This part is the outer wall of a robot vacuum's pull-out bin, and completes the round body at the tail. From the robot's centre and the floor, with y to the rear, the body's skin has a radius of 172.5 mm at z = 27 and leans in by 0.06 mm per mm of height. Side panels end 50.8 degrees from the tail, and a fixed rim lies above z = 70. The bin's ledge is at z = 27, with six ribs that reach a radius of 170.2 mm above it, and z = 29.5. Its floor has a 3.2 mm hole at (0, 165), under a seat at z = 24.6. The bin's water tank stands inside the wall, within a radius of 164 mm; its top is at z = 67.4, and its back has a flat at y = 159.7, along which the catch slides. Inside slides a catch, 34 mm wide, that moves down 3.5 mm. Its shoulders stop at z = 67.7, and its thumb pad, 29 mm wide, lies at z = 50 to 52.5. The catch's spring, 5 mm across, stands on z = 34 at (0, 165) and presses with 2 to 4 N. Yearly need: 60,000.

It has to look like the body and also house a mechanism, so I put the catch's guides on its inner side, all but the front one, which is the tank's flat back. The skin is 2 mm thick, spans 100.8 degrees and stops at z = 69.7, which leaves 0.3 mm to the rim. The gap to each side panel is 1.3 mm at the foot and just over 2 mm at the top, as its edge and the panel's both have 0.6 degrees of draft.

At the top it turns inward as a ledge. Its underside, at z = 67.7, stops the catch's shoulders and clears the tank by 0.3 mm. A notch 29.6 mm wide, open from z = 46.3 upward, lets a thumb reach the pad and clears the pad by 0.2 mm when it is fully down. Two ribs guide the catch with 0.2 mm a side at its shoulders and, through their draft, 0.4 mm at its lower edge.

A boss joined to the skin by two webs does two jobs: from below it takes a 2.9 mm screw, and on top a 3.8 mm peg centres the spring. The lower edge is welded to the bin's ledge.

PC-ABS takes knocks at the tail. The boss's top is formed through the notch, so the mould pulls straight. The room between the webs is cored from below, by a blade 4.8 mm wide and 1.7 mm thick at the boss's top; above that it is thinner, and the steel that comes through the notch backs it.

The skin has to look like the body, so the webs and ribs behind it are at most 1.2 mm thick, 60% of its own 2 mm. A solid web 7.2 mm wide, or guide ribs as thick as the skin, would leave sink marks under and beside the notch. The ribs are 1.2 mm thick at their top and, through their draft, 0.6 mm at their foot.

The boss has two webs because one would not stand the driving of the screw. At about 0.3 N·m, a single web 1.2 mm thick and 7 mm high would bend at 300 / (7 x 1.2² / 6) = 179 MPa, some three times what PC-ABS bears. Two webs with their middles 6 mm apart take the same torque as a push and a pull of 50 N, which is 6 MPa.

CAD program (CadQuery, mm):

```python
"""Bin fascia. The bin's part of the body's wall."""

import math
import cadquery as cq

WALL = 2
DRAFT = 1
TALL_DRAFT = 0.6
BOSS_D = 6.4
PILOT_D = 2.5
SIDES = (1, -1)  # left, right
SEAM = 27
BODY_R = 172.5
BODY_LEAN = 0.06
GRILLE_AT, GRILLE_ARC, PANEL_TOP = 24, 30.4, 70
STRIP_SEAT = 24
BIN_R = 160
FASCIA_SCREW_Y = 165
CATCH_TRAVEL = 3.5
CATCH_W = 34
CATCH_SEAT = 34
CATCH_SPRING_D = 5
THUMB_Z = (50, 52.5)


def sin(angle):
    return math.sin(math.radians(angle))


def cos(angle):
    return math.cos(math.radians(angle))


def tan(angle):
    return math.tan(math.radians(angle))


def polar(r, angle, about=(0, 0)):
    return about[0] + r * cos(angle), about[1] + r * sin(angle)


def mirrored(points):
    """The left half of an outline, closed by its mirror image."""
    return [*points, *[(-p[0], *p[1:]) for p in reversed(points) if p[0]]]


def body_r(z):
    return BODY_R - (z - SEAM) * BODY_LEAN


def turned(profile, at=(0, 0)):
    """Revolves a profile of (radius, height) about an upright axis."""
    return cq.Workplane("XZ", origin=(*at, 0)).polyline(profile).close().revolve(360, (0, 0), (0, 1))


high, y = PANEL_TOP - 0.3, FASCIA_SCREW_Y
arc = 2 * (90 - GRILLE_AT - GRILLE_ARC / 2) - 0.8

wall = (
    turned([(BODY_R, SEAM), (body_r(high), high), (BIN_R - 1, high), (BIN_R - 1, high - WALL), (body_r(high - WALL) - WALL, high - WALL), (BODY_R - WALL, SEAM)])
    .faces(">Z")
    .edges(cq.selectors.RadiusNthSelector(-1))
    .fillet(0.5)
)
sector = (
    cq.Workplane("XY", origin=(0, 0, SEAM))
    .polyline(mirrored([(0, 0), polar(200, 90 - arc / 2), (200, 200)]))
    .close()
    .extrude(80 - SEAM, taper=TALL_DRAFT)
)

# boss, and guides for the catch
boss_r, boss_end = (BOSS_D + 0.3) / 2, STRIP_SEAT + 0.6
pin_r = (CATCH_SPRING_D - 1.2) / 2
pin_tip = pin_r - 1.5 * tan(DRAFT)
boss = turned(
    [
        (0, boss_end),
        (boss_r - (CATCH_SEAT - boss_end) * tan(DRAFT), boss_end),
        (boss_r, CATCH_SEAT),
        (pin_r, CATCH_SEAT),
        (pin_tip, CATCH_SEAT + 1.1),
        (pin_tip - 0.4, CATCH_SEAT + 1.5),
        (0, CATCH_SEAT + 1.5),
    ],
    at=(0, y),
)

# two thin webs hold the boss against the screw's torque, and leave no sink marks
webs = (
    cq.Workplane("YZ", origin=(2.4, 0, 0))
    .polyline([(y, SEAM), (BODY_R - 1, SEAM), (body_r(48) - 1, 48), (168.4, 48), (168.1, CATCH_SEAT), (y, CATCH_SEAT)])
    .close()
    .extrude(1.2)
    .mirror("YZ", union=True)
)

guides = (
    cq.Workplane("XY", origin=(0, 0, high - 1))
    .pushPoints([(side * (CATCH_W / 2 + 0.8), (BIN_R + 0.6 + BODY_R) / 2) for side in SIDES])
    .rect(1.2, BODY_R - BIN_R - 0.6)
    .extrude(40 - (high - 1), taper=TALL_DRAFT)
    .intersect(turned([(0, 20), (body_r(20) - 0.8, 20), (body_r(high) - 0.8, high), (0, high)]))
)

# opening for the catch, wider towards the top
slot_w, slot_z = CATCH_W / 2 - 2.2, THUMB_Z[0] - CATCH_TRAVEL - 0.2
slot_top = slot_w + (80 - slot_z) * tan(TALL_DRAFT)
slot = (
    cq.Workplane("XZ", origin=(0, 180, 0))
    .polyline([(-slot_w, slot_z), (slot_w, slot_z), (slot_top, 80), (-slot_top, 80)])
    .close()
    .extrude(180 - (BIN_R - 3))
)

# cored hole with a lead-in
pilot_end = CATCH_SEAT - 1.2
pilot = turned(
    [
        (0, boss_end),
        (PILOT_D / 2 + 0.35, boss_end),
        (PILOT_D / 2, boss_end + 0.35),
        (PILOT_D / 2 - (pilot_end - boss_end) * tan(0.5), pilot_end),
        (0, pilot_end),
    ],
    at=(0, y),
)

result = wall.intersect(sector).union(boss).union(webs).union(guides).cut(slot).cut(pilot)
```
